Each mower has three small blades that must swing freely on the cutting disc and be easy to replace. Design what holds a blade on.

Measure down from the disc's underside. Flush with it lies a steel washer, 0.8 mm thick, 4.3 mm inside and 9 mm outside. Above the washer is an M4 brass insert, 6 mm long. The blade is 0.6 mm thick with a 6.4 mm hole, and its lower face should run at 1.0 mm. At 3,000 rpm it pulls sideways with about 19 N, and it strikes stones now and then. The guard round the disc ends at 6 mm, and nothing may hang below that. Wet grass, daily use, an owner with one hand tool. That makes 60,000 pieces a year.

A blade clamped by a plain screw wouldn't swing, so the screw has a shoulder, 6 mm across and 1.0 mm long, that tightens against the washer. The blade keeps 0.4 mm of play both along the shoulder and round it. Its pull of 19 N on a 0.6 mm edge is only about 5 MPa. The shocks are the reason for a shoulder thicker than the thread.

The head is 9 mm across, so the 6.4 mm hole can't slip over it. It tapers toward its end to shed grass and stops at 3.4 mm, well above the guard's edge. A 2.5 mm hexagon socket takes the owner's key.

The M4 thread is 6 mm long and engages the insert by 5.2 mm beyond the washer. Stone strikes can work so short a screw loose, and it would then throw its blade. So it goes in with threadlocker, which the model doesn't show: a dry coat of low strength over the 4 mm next to its tip, which the owner's key can still undo. The coat holds only once, so each new blade comes with a new screw. At 60,000 a year the screw is headed from stainless 304 wire and its thread rolled, with no cutting.

The model, in build123d:

```python
"""Blade screw, drawn head up: Z = 0 is the disc's underside, and on the mower Z runs down from it."""

from build123d import *

CUT_HIGH = 55
DISC_Z = 56


def bent(corners, radii):
    """A polygon, rounded at the corners that have a radius."""
    wire = Wire.make_polygon(corners)
    for corner, radius in radii.items():
        wire = wire.fillet_2d(radius, [wire.vertices().sort_by_distance(corner)[0]])
    return wire


def turned(*profile, radii=None):
    """Points of radius and height, revolved about Z."""
    outline = Plane.XZ * bent(profile, radii) if radii else Wire.make_polygon([(r, 0, z) for r, z in profile])
    return Solid.revolve(Face(outline), 360, Axis.Z)


def blade_screw_profile(shank=2):
    shoulder = DISC_Z - CUT_HIGH
    return [(0, -6), (shank, -6), (shank, 0), (3, 0), (3, shoulder), (4.5, shoulder), (4.5, shoulder + 1.2), (3.2, shoulder + 2.4), (0, shoulder + 2.4)]


with BuildPart() as screw:
    add(turned(*blade_screw_profile()))
    with BuildSketch(screw.faces().sort_by(Axis.Z)[-1]):
        RegularPolygon(1.25, 6, major_radius=False)
    extrude(amount=-1.8, mode=Mode.SUBTRACT)

result = screw.part
```
